- A guard door with two large windows needs a dark, visible strip across it at hand height, which also backs the door's lever.
- Datum: the middle of the door's outer face, halfway across its 768 mm width.
- Window edges lie 112 mm below and 118 mm above the datum.
- Two M4 threads in the door at x = 0, y = ±60 mm.
- The lever's 22 mm threaded barrel passes at x = 171 mm, y = 0; its nut behind the door clamps whatever lies under the lever's plate, which is 164 x 40 mm.
- Hands touch it all day; indoors, with splashes.
- 60 a year.

This is a flat strip with three holes, so it is laser-cut from DC01 sheet without tooling. Its edges are broken before it is painted dark, because hands run along them.

It measures 744 x 140 mm. That leaves 12 mm of door at each end, and 42 and 48 mm to the window edges, so it reads as one band without touching the glazing. The corners have a 3 mm radius.

The ends reach 372 mm from the screws, so I use 2 mm sheet, which keeps itself flat where a foil or thin sheet would lift. It weighs 0.744 × 0.14 × 0.002 × 7,850 = 1.6 kg.

Two 4.5 mm holes take the M4 screws. A 22.5 mm hole takes the lever's barrel, whose nut clamps the band a third time, where the hand pulls.

CAD program (CadQuery, mm):

```python
"""Door band."""

import cadquery as cq

PANEL_HOLE = 22.5  # IEC 60947-5-1 mounting hole
SHEET_T = 2
BAND_W, BAND_H, BAND_BOLTS = 744, 140, 120
LEVER_X = 171
CLEAR = {4: 4.5}

BAND_HOLES = [(0, -BAND_BOLTS / 2), (0, BAND_BOLTS / 2)]


def band(*holes):
    plate = (
        cq.Workplane("XY")
        .rect(BAND_W, BAND_H)
        .extrude(SHEET_T)
        .edges("|Z")
        .fillet(3)
    )
    bores = cq.Workplane("XY").pushPoints(BAND_HOLES).circle(CLEAR[4] / 2).extrude(SHEET_T)
    plate = plate.cut(bores)
    if holes:
        panel = cq.Workplane("XY").pushPoints(holes).circle(PANEL_HOLE / 2).extrude(SHEET_T)
        plate = plate.cut(panel)
    return plate


def make_door_band():
    return band((LEVER_X, 0))


result = make_door_band()
```
